Please design the holder for a locking pin on a walking frame. The user pulls it off a level tube, where it is parked, and pushes it onto an upright sleeve, where the pin locks a leg. It must stay put on both.

- Parking tube: 25.4 mm outside. Sleeve: 29 mm outside. Both carry 0.06 mm of paint.
- Pin: steel, 5.9 mm across, square to the tube and through its axis. Its head is 8.2 mm wide at the underside, tapers to 5.9 mm over 2 mm, and has its underside 2.2 mm above the tube's surface.
- Room on the sleeve: 17 mm below the pin's axis, 45 mm above.

The pin passes the leg's load straight into the tubes, so the holder feels only the hand. Stiff, wet fingers must be able to pull it. Yearly need: 100,000.

One holder has to spring over two diameters many times, so it is a C of acetal. Its bore is 27.6 mm, between the two tubes. It wraps 230°, and a bead at each end leaves a mouth of 22.6 mm: narrower than the parking tube, so it catches below the middle of both. The beads also lead it on. The band is 1.4 mm thick, so that it can open by about 6.5 mm for the sleeve, and 14.5 mm wide, which fits the room there.

The clip is moulded round the pin's head. The head is widest at its underside, so the plastic beneath that shoulder keeps the pin from pulling out. The boss over it is about 13 mm across, has 2 mm of plastic above the head, and carries the bar that the fingers pull. A plain domed boss would fail stiff, wet fingers: it would stand only 4.8 mm above the band, and its flank, 2.3 mm high, would narrow toward the top, so they would slip off. The finger bar across the boss's top is 48 mm long across the tube, 14.5 mm wide like the band and 3 mm thick, with its underside 17 mm from the bore's axis; the band falls away below the bar's ends, which leaves room to hook a finger under each. A finger 18 mm thick, laid along the tube against the band, has its middle 22.8 mm from the boss's, and the bar reaches 24 mm. The faces of the band and the bar have 1° of draft to either side of the middle.

CAD program (FreeCAD, mm):

```python
"""Mode clip. A C along x, open below, moulded round the pin's head. It is drawn free, with its bore's axis on x; the axis of the parking tube lies at z = 1.1. On a sleeve, its pin locks the leg."""

import math
import FreeCAD as App
import Part
from FreeCAD import Vector

PIN_HOLE = 6
CLOSE = 0.1
DRAFT = 1
CLIP_W, CLIP_BORE, CLIP_T, CLIP_WRAP, CLIP_BEAD = 14.5, 27.6, 1.4, 230, 1.5  # the bore's diameter lies between those of the parking tube and the sleeve
PIN_D, PIN_L, PIN_TIP, PIN_HEAD, PIN_HEAD_H, PIN_AT = PIN_HOLE - CLOSE, 35, 1.5, 8.2, 2, 16
BAR_L, BAR_T = 48, 3  # finger bar, across the tube

X, Y, Z = Vector(1, 0, 0), Vector(0, 1, 0), Vector(0, 0, 1)


def tan(degrees):
    return math.tan(math.radians(degrees))


def make_mode_pin():
    """Its head's underside lies on z = 0."""
    pin = Part.makeCylinder(PIN_D / 2, PIN_L, Vector(0, 0, -PIN_L))
    tip = min(pin.Edges, key=lambda edge: edge.CenterOfMass.z)
    pin = pin.makeFillet(PIN_TIP, [tip])
    head = Part.makeCone(PIN_HEAD / 2, PIN_D / 2, PIN_HEAD_H)
    return pin.fuse(head)


bore, half, rise, start = CLIP_BORE / 2, CLIP_W / 2, CLIP_W / 2 * tan(DRAFT), 90 - CLIP_WRAP / 2
top = PIN_AT + PIN_HEAD_H + 2


def drafted_face(low, high):
    """Section in the xy plane from y = low to y = high, drafted from x = 0 to both ends."""
    points = [
        Vector(0, low, 0),
        Vector(half, low + rise, 0),
        Vector(half, high - rise, 0),
        Vector(0, high, 0),
        Vector(-half, high - rise, 0),
        Vector(-half, low + rise, 0),
    ]
    return Part.Face(Part.makePolygon(points + points[:1]))


# it ends inside the finger bar
boss = Part.makeCone(6.7, 6.2, top - 2.5 - (bore - 2), Vector(0, 0, bore - 2))
boss = boss.cut(Part.makeCylinder(bore + CLIP_T / 2, CLIP_W, Vector(-half, 0, 0), X))

ring = drafted_face(bore, bore + CLIP_T).rotated(Vector(), X, start).revolve(Vector(), X, CLIP_WRAP)

# beads lead it over the tube and catch below its middle
beads = []
for degrees in (start, start + CLIP_WRAP):
    angle = math.radians(degrees)
    centre = Vector(0, math.cos(angle), math.sin(angle)) * (bore + 0.3)
    for direction in (X, -X):
        beads.append(Part.makeCone(CLIP_BEAD, CLIP_BEAD - rise, half, centre, direction))

# fingers hook under its ends, where the band falls away
plan = drafted_face(-BAR_L / 2, BAR_L / 2).translated(Z * (top - BAR_T)).extrude(Z * BAR_T)
side = drafted_face(top - BAR_T, top).rotated(Vector(), X, 90).translated(Y * (BAR_L / 2)).extrude(Y * -BAR_L)
bar = plan.common(side)

pin = make_mode_pin().translated(Vector(0, 0, PIN_AT))
result = boss.multiFuse([ring, bar] + beads).cut(pin).removeSplitter()
Part.show(result)
```
